The first gear of a servo sits on the motor's shaft and turns at up to 43,700 rpm, reversing constantly, with 15.6 mN·m at the peak.

The shaft is Ø2 mm. From z 0 to its end at z 1.4 it has a straight knurl, Ø2.04 mm. The mating wheel has 47 teeth of module 0.3, 20°, with a profile shift of −0.4. It turns 9 mm away, occupies z 0.2 to 1.2, and is lowered into mesh from above. Its teeth are thinned by 0.07 mm; the mesh needs 0.08 mm of backlash in all. A fixed bore of Ø5 mm surrounds the pinion on the far side, up to z 1.7. It runs in grease. Make 7,000 a year.

Centres of 9 mm at module 0.3 leave 13 teeth. A shift of +0.4 matches the wheel and keeps so few teeth from being undercut. The tips then measure Ø4.74 mm, 0.13 mm clear of the bore, and 0.01 mm of thinning completes the backlash.

The tooth force is small: 15.6 / 1.95 = 8 N. Heat-treated 42CrMo4 is enough, and its bore still lets the knurl bite, which a case-hardened one would not. The bore is reamed to Ø2.0 mm, and 0.7 mm of steel remains under the tooth roots.

At 1.4 mm the pinion uses the whole knurl and overlaps the wheel by 0.2 mm at each side. The upper tooth ends are chamfered by 0.15 mm, where the wheel comes in. It is turned from bar and hobbed from end to end.

The part in FreeCAD (millimetres):

```python
"""Motor pinion."""

import math
import FreeCAD as App
import Part
from FreeCAD import Vector

CASE_W = 20
MESH_1 = (0.3, 13, 47, 0.4, 0.08)
PINION_THINNING = 0.01  # the rest of the mesh's backlash comes off the wheel
PRESSURE_ANGLE, ROOT_ROUND, TOOTH_LEAD = 20, 0.2, 0.15
TIP_CLEAR = 0.02  # the hob passes over the tips, which keep their turned diameter
MOTOR_PINION_W = 1.4
MOTOR_SHAFT_D = 2


def pinion_of(mesh):
    """Module, teeth, shift, thinning."""
    return mesh[0], mesh[1], mesh[3], PINION_THINNING


def tip_d(gear):
    module, teeth, shift, _ = gear
    return module * (teeth + 2 + 2 * shift)


def polar(radius, angle):
    return Vector(radius * math.cos(angle), radius * math.sin(angle), 0)


def tooth_outline(gear, outside):
    """Involute teeth with round roots, one on +x, cut off at the outside diameter."""
    module, teeth, shift, thinning = gear
    alpha, pitch = math.radians(PRESSURE_ANGLE), module * teeth / 2
    base, root, tip = pitch * math.cos(alpha), pitch - module * (1.25 - shift), outside / 2
    thick = module * (math.pi / 2 + 2 * shift * math.tan(alpha)) - thinning

    def half_angle(r):
        roll = math.acos(min(base / r, 1))
        return thick / (2 * pitch) + math.tan(alpha) - alpha - math.tan(roll) + roll

    def spline(points):
        curve = Part.BSplineCurve()
        curve.interpolate(points)
        return curve.toShape()

    foot = root + ROOT_ROUND * module
    radii = [foot + (tip - foot) * k / 4 for k in range(5)]
    edges = []
    for k in range(teeth):
        at, step = 2 * math.pi * k / teeth, 2 * math.pi / teeth
        rising = [polar(r, at - half_angle(r)) for r in radii]
        falling = [polar(r, at + half_angle(r)) for r in reversed(radii)]
        edges += [
            spline(rising),
            Part.Arc(rising[-1], polar(tip, at), falling[0]).toShape(),
            spline(falling),
            Part.Arc(falling[-1], polar(root, at + step / 2), polar(foot, at + step - half_angle(foot))).toShape(),
        ]
    return Part.Face(Part.Wire(edges))


def turned(tip):
    """The bored blank about z, with a lead on its upper rim."""
    straight = MOTOR_PINION_W - TOOTH_LEAD
    blank = Part.makeCylinder(tip / 2, straight)
    blank = blank.fuse(Part.makeCone(tip / 2, tip / 2 - TOOTH_LEAD, TOOTH_LEAD, Vector(0, 0, straight)))
    blank = blank.cut(Part.makeCylinder(MOTOR_SHAFT_D / 2, 3 * MOTOR_PINION_W, Vector(0, 0, -MOTOR_PINION_W)))
    # half a turn puts the seam in a tooth gap, so that no tip is split
    return blank.rotated(Vector(0, 0, 0), Vector(0, 0, 1), 180)


gear = pinion_of(MESH_1)

blank, teeth = turned(tip_d(gear)), tooth_outline(gear, tip_d(gear) + TIP_CLEAR)
cutter = teeth.translated(Vector(0, 0, -CASE_W)).extrude(Vector(0, 0, 2 * CASE_W))

result = blank.common(cutter)
Part.show(result)
```
